- Job: catch stray metal round a 200 mm wafer in a sputtering chamber; cover from a 225 mm circle past the shield, 3 mm clear of the wafer.
- Datum: lift axis and deposition ring's land, at process height.
- Deposition ring: alumina, 250 °C, flat land out to a square 236.2 mm rim, at least 3 mm thick, nothing wider for 20 mm below. It lifts the ring and must centre it within 1 mm.
- Shield: aluminium band, 250 °C, 250 to 256 mm across, top 4.5 mm below datum, floor 29.5 mm below. Carries the lowered ring; 0.5 mm clear when raised.
- Room: 295 mm across, 8 mm above datum with deposit.
- Load: own weight, 1 kg at most.
- Environment: 1e-8 mbar, plasma, 300 °C; 1 mm of deposit must neither flake nor bridge to the land. Stripped in caustic.
- Quantity: 300 a year; the lathe can't groove faces.

Caustic rules out aluminium, and steel at this size would weigh 1.4 kg. Titanium grade 2 gives about 0.8 kg. It is turned from a rolled ring, with an aluminium skin sprayed on the exposed faces to hold the deposit and release it in caustic.

Two skirts straddle the band, 2 mm clear inside and 2.5 mm outside, where the hot band grows. The 7.5 mm groove between them is milled with a 6 mm cutter.

Inside the inner skirt, a 15 degree taper from 242 to 237 mm leads the rim into a register with 0.4 mm of play a side. An undercut keeps the seat flat right out to that bore. Seat and register are turned last, in one pass.

A 7 mm brim shades the seat. Its 1.5 mm gap takes the skin and 1 mm of deposit. The 5 mm plate above it stays within the height limit, and the exposed edges are rounded because film peels from sharp ones.

The part in OpenSCAD (millimetres):

```openscad
// Cover ring. Heights are above the outer skirt's tip; the datum, the deposition ring's land, is at Z_SEAT, 20.5 up.

$fn = 360;

OUTER_D = 266;
BORE_D = 218;  // stands clear of a 200 mm wafer (SEMI M1)
SHOULDER_R = 6;
NOSE_R = 2.5;
HEIGHT = 27;
PLATE = 5;  // top plate and brim
BRIM = 7;  // overhang; the long, low gap under it shades the seat from the target
BRIM_GAP = 1.5;  // over the deposition ring's land; takes the skin and 1 mm of deposit
BRIM_EDGE_R = 1;  // under the nose; keeps the gap's mouth narrow
OUTER_SKIRT = 2.5;  // wall
INNER_SKIRT = 2;  // wall below the taper
INNER_SKIRT_LENGTH = 18;
TIP_R = 1;  // both skirts
GROOVE = 7.5;  // takes the shield's 250 x 256 band: 2 clear inside, 2.5 outside, where it grows when hot
ROOT_R = 1;  // corners of the groove
RIM_D = 236.2;  // the alumina deposition ring's rim, 3 or more thick
RIM_PLAY = 0.4;  // a side; a hot rim under a cold ring takes up half of it
REGISTER = 3;  // depth of the bore round the rim, from the seat to the taper
RELIEF = 1.5;  // width of the undercut that lets the seat run flat out to the register
RELIEF_ANGLE = 30;
TAPER_ANGLE = 15;  // leads the rim into the register
CORNER_R = 0.5;  // in the undercut and under the brim
SEAT_EDGE_R = 0.3;
R_BORE = BORE_D / 2;
R_STEP = R_BORE + BRIM;
R_SEAT = RIM_D / 2 + RIM_PLAY;
R_RELIEF = R_SEAT + RELIEF * tan(RELIEF_ANGLE);
R_OUTER = OUTER_D / 2;
R_GROOVE_OUT = R_OUTER - OUTER_SKIRT;
R_GROOVE_IN = R_GROOVE_OUT - GROOVE;
R_SKIRT = R_GROOVE_IN - INNER_SKIRT;
Z_ROOF = HEIGHT - PLATE;
Z_SEAT = Z_ROOF - BRIM_GAP;
Z_RELIEF = Z_SEAT - RELIEF;
Z_REGISTER = Z_SEAT - REGISTER;
Z_TAPER = Z_REGISTER - (R_SKIRT - R_SEAT) / tan(TAPER_ANGLE);
Z_TIP = Z_ROOF - INNER_SKIRT_LENGTH;

FILLET_STEPS = 16;  // segments in each rounded corner

function unit(v) = v / norm(v);

// Arc of radius r that rounds the corner p between its neighbours a and b
function fillet(a, p, b, r) =
    let (
        u = unit(a - p),
        v = unit(b - p),
        half = acos(u * v) / 2,
        centre = p + unit(u + v) * r / sin(half),
        start = p + u * r / tan(half) - centre,
        from = atan2(start[1], start[0]),
        sweep = sign(cross(-u, v)) * (180 - 2 * half)
    )
    [for (i = [0 : FILLET_STEPS])
        let (t = from + sweep * i / FILLET_STEPS)
        centre + r * [cos(t), sin(t)]];

// Polygon from corners [x, y, fillet radius]
module rounded_polygon(corners) {
    n = len(corners);
    xy = [for (c = corners) [c[0], c[1]]];
    polygon([
        for (i = [0 : n - 1])
            each corners[i][2] == 0
                ? [xy[i]]
                : fillet(xy[(i + n - 1) % n], xy[i], xy[(i + 1) % n], corners[i][2])
    ]);
}

module section() {
    rounded_polygon([
        // Underside of the brim, step wall, seat, undercut, register and centring taper
        [R_BORE, Z_ROOF, BRIM_EDGE_R],
        [R_STEP, Z_ROOF, CORNER_R],
        [R_STEP, Z_SEAT, SEAT_EDGE_R],
        [R_RELIEF, Z_SEAT, CORNER_R],
        [R_SEAT, Z_RELIEF, 0],
        [R_SEAT, Z_REGISTER, 0],
        [R_SKIRT, Z_TAPER, 0],
        // Two round-tipped skirts that straddle the shield's band
        [R_SKIRT, Z_TIP + TIP_R, 0],
        [R_GROOVE_IN, Z_TIP + TIP_R, 0],
        [R_GROOVE_IN, Z_ROOF, ROOT_R],
        [R_GROOVE_OUT, Z_ROOF, ROOT_R],
        [R_GROOVE_OUT, 0, TIP_R],
        [R_OUTER, 0, TIP_R],
        // Top plate
        [R_OUTER, HEIGHT, SHOULDER_R],
        [R_BORE, HEIGHT, NOSE_R]
    ]);
    // Tip of the inner skirt
    translate([R_SKIRT + TIP_R, Z_TIP + TIP_R])
        circle(TIP_R, $fn = 4 * FILLET_STEPS);
}

rotate_extrude()
    section();
```
